- Pressure tube of a robot's balancing cylinder. Distances are from the pin at its closed end.
- Closed end: a cap with its shoulder at 89 mm and an M68 x 2 thread 22 long.
- Rod end: a gland with the same thread, its shoulder at 476.3 mm. Its spigot seals in the bore at about 443 mm.
- An aluminium oil manifold with a 78 mm bore lies under the gland's shoulder, from 416.3 to 476.3 mm. Two 8 mm galleries meet its bore at 432 mm. It may end up turned to any angle.
- Piston: 63 mm, sealed and guided by bands between about 116 and 404 mm.
- Oil 223 bar in hard use, 290 bar at most.
- Must be held while cap and gland are tightened.
- 1,000 a year.

Oil at 290 bar in a 63 mm bore sets the wall. With 84 mm outside, the hoop stress at the bore is about 104 MPa, well inside S355. The tube is turned, and the bore is honed for the piston's seal.

Over the last 60 mm the outside drops to 78 mm, and the step carries the manifold. Oil passes through two 8 mm holes into a groove 10 mm wide round the neck. It finds the galleries however the manifold is turned. An O-ring groove on each side seals it, with room for a back-up ring on the dry flank. The oil groove leaves the thinnest wall under pressure, 5 mm. Ignoring the oil outside, that is 29 x 31.5 / 5 = 183 MPa, about half of yield.

The barrel ends at 476 mm, 0.3 short of the gland's shoulder, so that the gland clamps the manifold. Both threads lie in mouths wider than the bore, so the piston's seal goes in past the thread untouched. From the rod end it must then cross the two 8 mm oil holes, whose edges in the bore could cut it if they were left sharp. These edges are rounded to 0.5 mm, and brushed after the honing so that no burr is left. Two flats 80 mm apart take a spanner.

CAD program (CadQuery, mm):

```python
"""Balancer barrel."""

import math
import cadquery as cq


def polar(radius, angle):
    return radius * math.cos(math.radians(angle)), radius * math.sin(math.radians(angle))


CORD = 3
BORE = 63
BARREL_D = 84
EYE_REACH = 75
CAP_THICK = 14
BARREL_END = 476
BARREL_NECK = 78
BARREL_THREAD = (68, 2, 22)
BARREL_FLATS = (80, 135, 26)
BACK_UP = 1.4  # width of the PTFE ring on the dry side of each O-ring of gland and manifold
PORT_Z = 432
PORT_D = 8
PORT_ROUND = 0.5  # on the oil holes' edges in the bore, which the piston's seal crosses as it goes in; brushed after honing
PORT_RINGS = (422, 442)
MANIFOLD_THICK = 60
EAR_ANGLES = (22.5, 157.5)
RUNNING = 0.04


def ring(d, start, end, bore):
    return cq.Workplane("XY", origin=(0, 0, start)).circle(d / 2).circle(bore / 2).extrude(end - start)


def cord_room(d, z, dry=0):
    """Root diameter, from and to, for an O-ring on a shaft of diameter d: a fifth of the cord is squeezed. dry: the side on which a back-up ring lies."""
    return d - 1.6 * CORD, *(z + side * (CORD * 2 / 3 + BACK_UP * (side == dry)) for side in (-1, 1))


def cord_groove(d, z, dry=0):
    root, *ends = cord_room(d, z, dry)
    return ring(d + 1, *ends, bore=root)


def spanner_flats(across, z, long):
    deep = 3
    x = (across + deep) / 2
    return cq.Workplane("XY", origin=(0, 0, z)).pushPoints([(x, 0), (-x, 0)]).box(deep, 50, long)


GLAND_Z = BARREL_END + 0.3  # the gland seats on the manifold and clamps it
BARREL_START, MANIFOLD_Z = EYE_REACH + CAP_THICK, GLAND_Z - MANIFOLD_THICK
NUT_DEEP, NUT_R = BARREL_THREAD[2] + 4, BARREL_THREAD[0] / 2
BARREL_PROFILE = ([(BARREL_D / 2 - 0.5, BARREL_START), (BARREL_D / 2, BARREL_START + 0.5), (BARREL_D / 2, MANIFOLD_Z), ((BARREL_NECK - RUNNING) / 2, MANIFOLD_Z),
                   ((BARREL_NECK - RUNNING) / 2, BARREL_END - 2), (BARREL_NECK / 2 - 1, BARREL_END)],
                  [(NUT_R, BARREL_START), (NUT_R, BARREL_START + NUT_DEEP), (BORE / 2, BARREL_START + NUT_DEEP), (BORE / 2, BARREL_END - NUT_DEEP - 2),
                   (BORE / 2 + 1, BARREL_END - NUT_DEEP), (NUT_R, BARREL_END - NUT_DEEP), (NUT_R, BARREL_END)])
PORT_GROOVE = (BARREL_NECK - 5, PORT_Z - 5, PORT_Z + 5)  # leads the oil round to the galleries, however the manifold is turned
PORT_SEALS = [(BARREL_NECK, z, dry) for z, dry in zip(PORT_RINGS, (-1, 1))]

# turned from the YZ plane, so that the seam of the bore's face lies clear of the oil holes
outside, inside = BARREL_PROFILE
part = cq.Workplane("YZ").polyline([*outside, *inside[::-1]]).close().revolve(360, (0, 0), (0, 1))

for seal in PORT_SEALS:
    part = part.cut(cord_groove(*seal))
part = part.cut(ring(BARREL_D, *PORT_GROOVE[1:], bore=PORT_GROOVE[0]))

for a in EAR_ANGLES:
    angle = a - EAR_ANGLES[0]
    plane = cq.Plane(origin=(*polar(BARREL_NECK / 2, angle), PORT_Z), xDir=(0, 0, -1), normal=(*polar(1, angle), 0))
    part = part.cut(cq.Workplane(plane).circle(PORT_D / 2).extrude(-12))

part = part.cut(spanner_flats(*BARREL_FLATS))

# the oil holes' edges in the bore
result = part.edges().filter(
    lambda e: abs(math.hypot(e.Center().x, e.Center().y) - BORE / 2) < 0.5 and abs(e.Center().z - PORT_Z) < PORT_D
).fillet(PORT_ROUND)
```
